A sheet hood over a robot's wire feeder is screwed down along one lower edge only. A post must hold up its roof near the rear edge. Origin: midway between the post's two screw holes in the shelf's top face.

- Shelf: 12.7 mm thick, two 5.5 mm holes 24 mm apart, across the robot; M5 screws from below.
- Roof: 1.9 mm aluminium, underside 224.4 mm up, with the same two holes above; M5 screws from outside.
- The hood's rear edge is 8 mm behind; the feeder starts 13 mm ahead.
- A wire guide, 18 mm wide, passes 37 mm to one side, 117 mm up.
- Load: 20 N at the top, in any direction, as the arm brakes.
- 300 a year.

Two screws at each end and a flat bar between them do the whole job. Aluminium bar of 12.7 × 38.1 mm is a stock size, so the only work is to saw it to 224.4 mm and tap the ends in a jig.

The wide side lies across the robot, along the row of screws. That leaves 7 mm of metal beyond each screw's centre, nearly 7 mm to the feeder and 9 mm to the wire guide.

The thin side is the weak one. There, 20 N at the top gives 4.5 N m at the foot, about 4 MPa, and the roof moves less than 0.2 mm. The 12.7 mm also leaves nearly 4 mm of wall beside each M5 thread. The threads are 11 mm deep, enough for the 7 to 8 mm of screw at either end.

The part in FreeCAD (millimetres):

```python
"""Hood stay. The brief's origin lies at x = -9, y = 10, z = 246.7 here; x points ahead, z up."""

import FreeCAD as App
import Part
from FreeCAD import Vector

SHELF_Z = 234
SHELF_T = 12.7
SHELF_TOP = SHELF_Z + SHELF_T
HOOD_Z = (233, 473)
HOOD_T = 1.9
STAY_AT, STAY, STAY_PITCH = (-9, 10), (12.7, 38.1), 24  # flat bar under the hood's rear edge
UP = Vector(0, 0, 1)
DOWN = Vector(0, 0, -1)


def tapped(z, direction, points, d, depth):
    """Cylinders for tapped holes that enter the face at z."""
    return [Part.makeCylinder(d / 2, depth, Vector(x, y, z), direction) for x, y in points]


STAY_SCREWS = [(STAY_AT[0], STAY_AT[1] + s * STAY_PITCH / 2) for s in (-1, 1)]
STAY_TOP = HOOD_Z[1] - HOOD_T
top_threads = tapped(STAY_TOP, DOWN, STAY_SCREWS, 5, 11)
foot_threads = tapped(SHELF_TOP, UP, STAY_SCREWS, 5, 11)

corner = Vector(STAY_AT[0] - STAY[0] / 2, STAY_AT[1] - STAY[1] / 2, SHELF_TOP)
stay = Part.makeBox(STAY[0], STAY[1], STAY_TOP - SHELF_TOP, corner)
stay = stay.cut(top_threads + foot_threads)

result = stay
Part.show(result)
```
